- End plate of the truss that carries a camera crane's counterweight.
- Datum: the boom's centreline; y sideways, z up.
- Four steel tubes are welded to its front: 26.9 mm at (±58, −178) and 33.7 mm at (±58, −228).
- Two upright fork plates, 10 mm thick, are welded to its back, with their inner faces at y = ±52. They rise to the counterweight's pivot at z = 0, 188 mm behind.
- The counterweight weighs 315 kg. In a buffer stop its inertia is 3 kN, lengthwise or sideways. Its centre hangs 112 mm below the pivot, and a levelling link holds it upright from 190 mm above, so a lengthwise stop loads the pivot with 3 kN × (1 + 112 / 190) = 4.8 kN.
- It works outdoors at times.
- Two cranes a year.

Weight and lengthwise stop together give 3.1 kN × 188 mm + 4.8 kN × 203 mm = 1.6 kN m. The tube rows are only 50 mm apart, so each tube pulls or pushes with about 16 kN. What saves the plate is alignment: the forks' middles lie at y = ±57 and the tubes' at ±58, so that force passes almost straight through.

The plate is then left with tying both sides together against the side load. I use 12 mm S355, which welds well to tube and fork and doesn't warp much between them.

It is 158 mm wide and runs from z = −254 to −152. That leaves 4 mm outside the larger tubes and more above and below, for the welds. The 12 mm corners suit paint. Laser cutting gives the finished outline, and the plate is tumbled.

CAD program (OpenSCAD, mm):

```openscad
// Tail end, drawn flat: x is sideways and y up, from the boom's centreline. Its back is on z = 0 and its front on z = 12.

$fn = 96;

TAIL_T = 12;
TAIL_END_Y = 79;
TAIL_END_Z = [-254, -152];
CORNER_R = 12;

// A closed outline from its right-hand edge.
function mirrored(edge) = [
    each edge,
    for (i = [len(edge) - 1 : -1 : 0]) [-edge[i].x, edge[i].y]
];

module outline(points, radius = 0) {
    offset(r = radius) offset(delta = -radius) polygon(points);
}

module plate(thickness) {
    linear_extrude(thickness) children();
}

plate(TAIL_T)
    outline(mirrored([for (z = TAIL_END_Z) [TAIL_END_Y, z]]), CORNER_R);
```
